- Lower half of a drone camera's vibration mount; it also shields the rubber dampers.
- Datum: underside of its floor, z up, y to the rear.
- Four dampers at (±30, -25) and (±30, 38): 12 mm balls with 6 mm necks, made to button into 1.5 mm of floor. They hang from a plate whose underside is at z = 20.
- That plate must be free to move about 1.5 mm toward this part.
- Its latch, 17 mm wide, projects at the front, from y = -29.5, and is pressed down by up to 3 mm.
- Below: a camera housing with 2.2 mm screw bosses at (15, -21.5) and (-15, 34.5). Its circuit board needs 40 × 36 mm clear, centred at (0, 9.5).
- It carries 0.35 kg, 3 g in landings.
- 1,000 a year; outdoors, 0 to 40 °C.

The dampers need a floor to button into and a wall round them, which makes an open tray. I mould it in PC-ABS, tough enough for landing shocks of about 10 N.

The floor is 1.5 mm thick, as the dampers' necks ask, with 6 mm holes. The wall follows four ears of 9 mm radius and leaves about 1.3 mm round each ball, so the rubber can move before it touches.

At 18.5 mm high, the rim stops 1.5 mm short of the plate above. That is the free travel, and the rim becomes a stop beyond it. A notch 3 mm deep and 21 mm wide at the front lets the latch go down.

A 40 × 36 mm window gives the circuit board its room. Two plain holes take the screws into the housing below. All walls lean 1°, and the mould feeds the floor from beneath, where the housing hides the mark.

The model, in CadQuery:

```python
"""Damper guard."""

import math
import cadquery as cq

DRAFT, SHUT_OFF = 1, 3  # degrees; the edges of the latch's notch lean further, since steel shuts on steel there
CLEAR = {2: 2.2, 2.2: 2.4, 2.5: 2.7, 2.9: 3.2, 3: 3.2, 4: 4.3}
GUARD_H = 18.5
GIMBAL_WALL = 1.5
EAR_X = 30
EAR_Y = (-25, 38)
EAR_R = 9
WAIST_X = 28
EAR_PROUD = 4.5
MOUNT_FRONT = EAR_Y[0] - EAR_R + EAR_PROUD
GUARD_SCREWS = [(15, -21.5), (-15, 34.5)]
LATCH_ROOM = 3
GUARD_WINDOW, GUARD_WINDOW_Y = (40, 36, 3), 9.5  # the board's tall parts and its supply plug stand in it
LATCH_W = 17
BOB_NECK = 6


def blend(wire, radius):
    """An outline with its inside corners rounded; a negative radius rounds the outside ones."""
    return wire.offset2D(radius)[0].offset2D(-radius)[0]


def ear_spots():
    return [(i * EAR_X, y) for i in (-1, 1) for y in EAR_Y]


def ear_outline(inset, z):
    """The four-eared outline at height z, drawn in by an inset."""
    plan = (
        cq.Sketch()
        .push([(0, sum(EAR_Y) / 2)])
        .rect(2 * (WAIST_X - inset), EAR_Y[1] - EAR_Y[0] + 2 * (EAR_R - EAR_PROUD - inset))
        .reset()
        .push(ear_spots())
        .circle(EAR_R - inset)
        .reset()
        .clean()
    )
    wire = plan.faces().val().outerWire()
    return blend(wire, 4 + inset).moved(cq.Location((0, 0, z)))


def eared(inset, z0, z1):
    """The four-eared outline of the gimbal's housings, drawn from its parting at z0 toward z1 with draft."""
    lean = abs(z1 - z0) * math.tan(math.radians(DRAFT))
    solid = cq.Solid.makeLoft([ear_outline(inset, z0), ear_outline(inset + lean, z1)], True)
    return cq.Workplane(obj=solid)


def floor_holes(spots, d):
    return cq.Workplane("XY", origin=(0, 0, -1)).pushPoints(spots).circle(d / 2).extrude(GIMBAL_WALL + 1.5)


def guard_notch():
    """Room for the latch's tip."""
    return (
        cq.Workplane("XY", origin=(0, MOUNT_FRONT, GUARD_H - LATCH_ROOM))
        .rect(LATCH_W + 4, 8)
        .extrude(LATCH_ROOM + 1, taper=-SHUT_OFF)
    )


def make_damper_guard():
    w = GIMBAL_WALL
    width, length, radius = GUARD_WINDOW
    window = (
        cq.Workplane("XY", origin=(0, GUARD_WINDOW_Y, 0))
        .rect(width, length)
        .extrude(w)
        .edges("|Z")
        .fillet(radius)
    )
    guard = eared(0, GUARD_H, 0).cut(eared(w, GUARD_H + 1, w))
    # the edges around the floor
    guard = guard.edges(cq.selectors.BoxSelector((-50, -50, w - 0.1), (50, 60, w + 0.1))).fillet(w / 2)
    return (
        guard.cut(guard_notch())
        .cut(floor_holes(ear_spots(), BOB_NECK))
        .cut(floor_holes(GUARD_SCREWS, CLEAR[2.2]))
        .cut(window)
    )


result = make_damper_guard()
```
